- Twelve wound teeth of a servo motor's stator must stay together as a ring, from closing until a hot housing is shrunk over them. One part at each end does this and then stays in the motor.
- Datum: the stack's end face and the motor's axis.
- Each tooth offers a 1.6 mm hole at radius 45.4, every 30 degrees, through 0.35 mm sheets.
- On each tooth a plastic cap stands up to radius 43.7, 21.4 wide and 15 high.
- The housing's bore round the part is 94 at the tighter end.
- Loads: handling only. It sees the housing at 180 °C for a short time, epoxy cured at 120 °C, and about 140 °C in service next to live coils.
- 24,000 a year.

Next to live coils the ring should insulate, and it must keep its shape beside a housing at 180 °C. PPS-GF40 does both, and moulding gives all twelve pegs their places in one shot.

The pegs are 1.65 mm in a 1.6 hole and 3 mm long, 2 mm of it straight, so each grips about five sheets, not one. Pointed ends help twelve of them start together.

There is little room across the ring. Outside it is 93.4, which leaves 0.3 mm a side in the 94 bore. Inside, a flat at radius 44.3 faces each cap, 0.6 mm clear, and a 90.4 circle clears the caps' corners at radius 45.0. The ring is 3 mm thick, with one degree of draft.

The gate sits on a small flat at radius 46.3, so its stub can't scrape the housing as the stator goes in.

CAD program (build123d, mm):

```python
"""Retaining ring."""

import math
from build123d import *

CORE_DRAFT = 2.5
LEAD_IN = 0.5
TEETH = 12
PEG_L = 3
PEG_FIT = 0.05
RING_PEG = (45.4, 1.6)
RING_ID, RING_FLAT, RING_OD, RING_T, RING_GATE_X = 90.4, 44.3, 93.4, 3, 46.3
TOOTH_PITCH = 360 / TEETH


def tan(degrees):
    return math.tan(math.radians(degrees))


def turned(points):
    """A solid of revolution about z through (radius, z)."""
    with BuildPart() as part:
        with BuildSketch(Plane.XZ):
            Polygon(*points, align=None)
        revolve(axis=Axis.Z)
    return part.part


def drafted(sketch, root, top, draft):
    """A sketch drawn from z = root to z = top, narrowing on the way."""
    solid = extrude(sketch, abs(top - root), taper=draft, mode=Mode.PRIVATE)
    return Pos(0, 0, root) * (solid if top > root else solid.mirror(Plane.XY))


def boss(d, root, top, draft=CORE_DRAFT):
    """A drafted boss that is d across at its top."""
    return turned([(0, root), (d / 2 + abs(top - root) * tan(draft), root), (d / 2, top), (0, top)])


def peg(d, length):
    """A peg with a pointed lead-in, up from z = 0, or down if its length is negative."""
    point = math.copysign(2 * LEAD_IN, length)
    return turned([(0, 0), (d / 2, 0), (d / 2, length - point), (0.3 * d, length), (0, length)])


x, d = RING_PEG
with BuildPart() as part:
    with BuildSketch(mode=Mode.PRIVATE) as flats:
        RegularPolygon(RING_FLAT + RING_T * tan(1), TEETH, major_radius=False, rotation=TOOTH_PITCH / 2)
    add(boss(RING_OD - 2 * RING_T * tan(1), 0, RING_T, 1))
    add(drafted(flats.sketch, RING_T, 0, 1) & boss(RING_ID, RING_T, 0, 1), mode=Mode.SUBTRACT)
    # a flat keeps the gate's stub off the housing
    with Locations(Pos(RING_GATE_X, 0) * Rot(0, -1, 0)):
        Box(RING_T, RING_OD, 3 * RING_T, align=(Align.MIN, Align.CENTER, Align.CENTER), mode=Mode.SUBTRACT)
    with PolarLocations(x, TEETH):
        add(peg(d + PEG_FIT, -PEG_L))

result = part.part
```
